- Job: the middle of a small servo motor's body. It holds the stator core and joins two end brackets.
- Datum: front face z = 0, on the motor's axis; x toward the plugs, y up.
- Front bracket: 40 mm square, spigot 36.38 x 3 with an O-ring.
- Core: 36.97 across, from z = 8.7 to 38.8, stopped at its front.
- Rear bracket: face at z = 50.5, spigot 36.98 x 3 with an O-ring.
- Two M3 tie screws pass at (15.8, 15.8) and (-15.8, -15.8).
- Two M4 cap screws, heads 7 across, are driven from behind at (-16.26, 16.26) and (16.26, -16.26).
- Power socket on the flat at x = 20: pilot 8.7 x 1.6 with a 1 mm cord O-ring, at z = 42.2, y = 7.5; M2 screws reaching 2.5 deep at z = 34, y = 12 and z = 41, y = -10.5.
- Carries 1.12 N m and about 30 W of heat to the front; IP67.
- 100,000 a year.

The screw heads need a way along the whole body, and the core leaves little metal beside it. Both suit a constant section, so I extrude 6063-T6, which also conducts the heat forward. Grooves of 3.75 mm radius pass the heads and leave 0.75 mm of web over the 37 mm bore.

That web rules out a shrink fit, so the bore is 0.03 mm wider than the core, for adhesive. The first 8.7 mm is bored 36.4, and the 0.3 mm step stops the core. Both spigot seats and the core's bore share one axis and are cut in one setting. Each mouth has a 0.3 mm lead-in for its O-ring.

The leads' window is 8.8 mm, with a 10.2 mm seat, 1.25 deep, that squeezes the socket's ring radially. The wall gets thin toward the axis's height, so about 0.4 mm is left under that seat at its lower edge. The M2 threads are blind, so they open no path for water.

The part in build123d (millimetres):

```python
"""Housing."""

import math
from build123d import *

SQUARE = 40
CORNER_R = 0.8
GROOVE_R = 3.75  # the corner grooves pass an M4 cap screw's head
LIP_R = 0.5
FLANGE_T = 5
HOUSING_END_AT = 55.5
LEAD_IN = 0.3
M2, M2_5, M3 = 2, 2.5, 3
M3_CLEAR = 3.4
PITCH = {M2: 0.4, M2_5: 0.45, M3: 0.5}
DRILL_POINT = 0.3  # height of a drill's point over its diameter
MOUNT_PCD = 46
MOUNT_OFFSET = MOUNT_PCD / 2 * math.cos(math.radians(45))
FRONT_BORE = 36.4
TIE_OFFSET = 15.8
TIE_PLACES = [(TIE_OFFSET, TIE_OFFSET), (-TIE_OFFSET, -TIE_OFFSET)]
STACK_AT = 13.7
STATOR_D = 37
POWER_AT, POWER_UP = 47.2, 7.5
SOCKET_SCREWS = [(-8.2, -4.5), (-1.2, 18)]
SOCKET_THREAD = 3.1
WINDOW_D = 8.8
WINDOW_SEAT_D, WINDOW_SEAT = 10.2, 1.25  # squeezes an O-ring round the pilot, so that the seal needs no force from the screws


def half_section(*corners):
    """The half section of a turned piece, from (diameter, z) corners."""
    with BuildSketch(Plane.XZ) as section:
        with BuildLine():
            Polyline([(d / 2, z) for d, z in corners], close=True)
        make_face()
    return section.sketch


def tapped_hole(d, thread):
    """A blind hole down from z = 0: the thread, the tap drill beyond it and the drill's point."""
    core, drilled = d - PITCH[d], thread + 1.5 * PITCH[d]
    with BuildPart() as hole:
        revolve(half_section((0, 0), (d, 0), (d, -thread), (core, -thread), (core, -drilled), (0, -drilled - DRILL_POINT * core)), Axis.Z)
    return hole.part


def body_outline(z=0, inset=0):
    """The 40 square with its two corner grooves."""
    half, reach = SQUARE / 2 - inset, 4 * GROOVE_R
    middle = MOUNT_OFFSET - GROOVE_R + reach / 2
    with BuildSketch() as outline:
        RectangleRounded(2 * half, 2 * half, CORNER_R)
        with Locations((-middle, middle), (middle, -middle)):
            RectangleRounded(reach + 2 * inset, reach + 2 * inset, GROOVE_R + inset, mode=Mode.SUBTRACT)
        fillet([v for v in outline.vertices() if v.X * v.Y < 0 and max(abs(v.X), abs(v.Y)) > half - 0.01], LIP_R)
    return Pos(0, 0, z) * outline.sketch


def plug_face(at, up, out=0):
    """A plane on the plug side of a piece on the axis: x along the motor, z outward."""
    return Plane(origin=(SQUARE / 2 + out, up, at), x_dir=(0, 0, 1), z_dir=(1, 0, 0))


length, shoulder = HOUSING_END_AT - FLANGE_T, STACK_AT - FLANGE_T
with BuildPart() as housing:
    extrude(body_outline(), amount=length)
    with Locations(TIE_PLACES):
        Hole(M3_CLEAR / 2)
    revolve(half_section((0, 0), (FRONT_BORE + 2 * LEAD_IN, 0), (FRONT_BORE, LEAD_IN), (FRONT_BORE, shoulder), (STATOR_D, shoulder),
                         (STATOR_D, length - LEAD_IN), (STATOR_D + 2 * LEAD_IN, length), (0, length)), Axis.Z, mode=Mode.SUBTRACT)
    socket = plug_face(POWER_AT - FLANGE_T, POWER_UP)
    with BuildSketch(socket):
        Circle(WINDOW_D / 2)  # for the leads
    extrude(amount=-SQUARE / 4, mode=Mode.SUBTRACT)
    with Locations(socket):
        CounterSinkHole(WINDOW_SEAT_D / 2, WINDOW_SEAT_D / 2 + LEAD_IN, WINDOW_SEAT, 90)
    with Locations(socket), Locations(SOCKET_SCREWS):
        add(tapped_hole(M2, SOCKET_THREAD), mode=Mode.SUBTRACT)

result = housing.part
```
